Each side frame of our two-roll mill is a closed window, 110 mm thick, and needs an upright behind the rear roll's bearing block. Heights are from the upright's foot, depths from its window face.

- The block, 288 high, bears on the window face with its centre at 905. It has M16 threads 70 above and below that.
- A sill meets it from 695 to 755, a box of skins from 450 to 695, and a lug at the foot.
- The removable cap rests at 1055. Its cross groove is 20.3 deep, with the outer flank at depth 30.05. Its M16 screws stand at depth 63, 34 either side of centre.
- A shelf between the frames takes an M12 screw at height 452, depth 22.
- A stop button box takes two M4 screws on the rear, at 1014, 24 apart.

The rolls push with 90 kN a side, and 180 kN on overload. Two frames a mill make 120 a year, left and right.

The window's ends hold this post, and the block pushes it outward between them. I flame cut it from S235 plate, 110 x 95 in section, weld it into the frame and mill it there, so that weld distortion is machined away. As a beam over the 300 mm window it sees 180 x 0.3/4 = 13.5 kN m on overload, which is 82 MPa on 165,000 mm³.

A tenon 30 deep and 20 high stands on top. It hooks into the cap's groove and passes on half the force, so the cap screws aren't loaded in shear. At its root 90,000 x 10/16,500 gives 55 MPa.

Two 17.5 mm holes take the block's screws from behind, with their heads sunk 1 mm under the face. They lie 70 mm off the middle, where the moment is about half. The cap's M16 threads are 32 deep. The shelf's M12 thread is in both sides, so one post serves both frames.

The model, in CadQuery:

```python
"""Rear post."""

import math
import cadquery as cq

SIDES = (-1, 1)
LEG_TOP = 90
RAIL_H = 80
BASE_TOP = LEG_TOP + RAIL_H
ROLL_Z = 1075
FRAME_T = 110
FRAME_HALF = 505
WINDOW_HALF, WINDOW_H = 410, 300
WINDOW_TOP = ROLL_Z + WINDOW_H / 2
POST_W = FRAME_HALF - WINDOW_HALF
TENON_W = 30
TENON_H = 20
CAP_BOLTS = [(x, y) for x in (-34, 34) for y in (-473, 473)]
REAR_BOLT_Z = (-70, 70)
SHELF_BOLT = (432, 622)
STOP_BOX_Z = 1224
STOP_BOX_SCREWS = [(-12, -40), (12, -40)]
PITCH = {4: 0.7, 5: 0.8, 6: 1, 8: 1.25, 10: 1.5, 12: 1.75, 16: 2, 20: 2.5}
CORE = {4: 3.3, 5: 4.2, 6: 5, 8: 6.8, 10: 8.5, 12: 10.2, 16: 14, 20: 17.5}  # tap drills
CLEAR = {4: 4.5, 5: 5.5, 6: 6.6, 8: 9, 10: 11, 12: 13.5, 16: 17.5, 20: 22}
COUNTERBORE = {4: 8, 5: 10, 6: 11, 8: 14, 10: 18, 12: 20, 16: 26}


def shifted(points, du, dv):
    return [(u + du, v + dv) for u, v in points]


def tap(body, plane, size, depth, points):
    """Blind tapped holes, drilled three pitches deeper than the thread."""
    return (
        body.copyWorkplane(cq.Workplane(plane))
        .pushPoints(points)
        .cboreHole(CORE[size], size, depth, math.ceil(depth + 3 * PITCH[size]))
    )


def counterbore(body, plane, m, points):
    """Clearance holes for cap screws whose heads lie 1 under the face."""
    return (
        body.copyWorkplane(cq.Workplane(plane))
        .pushPoints(points)
        .cboreHole(CLEAR[m], COUNTERBORE[m], m + 1)
    )


def post_blank():
    """A frame post on z = 0, with its window face on y = 0."""
    top = WINDOW_TOP - BASE_TOP
    post = (
        cq.Workplane("YZ")
        .moveTo(-POST_W, 0)
        .lineTo(0, 0)
        .lineTo(0, top + TENON_H)
        .lineTo(-TENON_W, top + TENON_H)
        .lineTo(-TENON_W, top)
        .lineTo(-POST_W, top)
        .close()
        .extrude(FRAME_T / 2, both=True)
    )
    shoulder = cq.Plane.named("XY", origin=(0, 0, top))
    post = tap(post, shoulder, 16, 32, [(x, y + WINDOW_HALF) for x, y in CAP_BOLTS if y < 0])
    outside = cq.Plane.named("XZ", origin=(0, -POST_W, 0))
    post = tap(post, outside, 4, 10, shifted(STOP_BOX_SCREWS, 0, STOP_BOX_Z - BASE_TOP))
    for s in SIDES:
        bolt = (s * FRAME_T / 2, WINDOW_HALF - SHELF_BOLT[0], SHELF_BOLT[1] - BASE_TOP)
        side = cq.Plane(origin=bolt, xDir=(0, 1, 0), normal=(s, 0, 0))
        post = tap(post, side, 12, 24, [(0, 0)])
    return post


def make_rear_post():
    outside = cq.Plane.named("XZ", origin=(0, -POST_W, 0))
    return counterbore(post_blank(), outside, 16, [(0, ROLL_Z - BASE_TOP + z) for z in REAR_BOLT_Z])


result = make_rear_post()
```
